- Two of these, with a shim ring between them, hold the inner rings of a heavy roller's two tapered bearings apart, and so set the bearings' end play.
- Distance to fill: 71.05 to 71.7 mm, depending on the pair of bearings.
- Shims: 35 x 45 mm, from 1.1 to 2.0 thick in steps of 0.1, picked after gauging.
- A fixed axle of 34.97 mm passes through. The roller turns round the spacers with a bore of 45.5 mm.
- An M12 bolt clamps the whole stack with about 60 kN.
- The parts lie in the roller's grease, behind seals.
- 2,400 a year.

The length has to let the shims cover every pair of bearings. At 34.9 mm, two spacers with the thinnest shim make 70.9, and with the thickest 71.8. That spans 71.05 to 71.7 with a little over at both ends.

The bore is 35.2, which slides over the axle. The outside is 44, which leaves 0.75 to the turning roller. Within its chamfers the end face is π/4 x (43.4² - 35.8²) = 473 mm², so 60 kN gives 127 MPa. S355 carries that without hardening.

It is turned from tube, which wastes little at this ratio of bore to outside. All edges have a 0.3 chamfer, so no burr lifts a face off its neighbour. It stays unplated: grease protects it, and a coating would change the length that was gauged.

The model, in FreeCAD:

```python
"""Long spacer."""

import FreeCAD as App
import Part
from FreeCAD import Vector

PLATE = 12
INNER_X = 150  # inner walls' inside faces
WALL_X = INNER_X + PLATE
ROLLER_W = 100
ROLLER_X = 199
BEARING_T = 24.25
CONE_W = 23
SEAL_W, SEAL_GAP = 8, 1  # lip seals 42 x 72 x 8
SPACER_D, SPACER_BORE = 44, 35.2
SHIM_T = 1.3
END_PLAY = 0.1
GEAR_X = WALL_X + 2  # the rollers' teeth and the output pinion
CUP_XS = (GEAR_X + SEAL_W + SEAL_GAP + BEARING_T, ROLLER_X + ROLLER_W - SEAL_W - SEAL_GAP - BEARING_T)
CONE_XS = (CUP_XS[0] - BEARING_T, CUP_XS[1] + BEARING_T + END_PLAY)  # the cones' back faces
LONG_SPACER = (CONE_XS[1] - CONE_XS[0] - 2 * CONE_W - SHIM_T) / 2


def disc(d, z0, z1):
    return Part.makeCylinder(d / 2, abs(z1 - z0), Vector(0, 0, min(z0, z1)))


outside = SPACER_D
bore = SPACER_BORE
length = LONG_SPACER
edge = 0.3

ring = disc(outside, 0, length).cut(disc(bore, 0, length))
ring = ring.makeChamfer(edge, [e for e in ring.Edges if isinstance(e.Curve, Part.Circle)])

result = ring
Part.show(result)
```
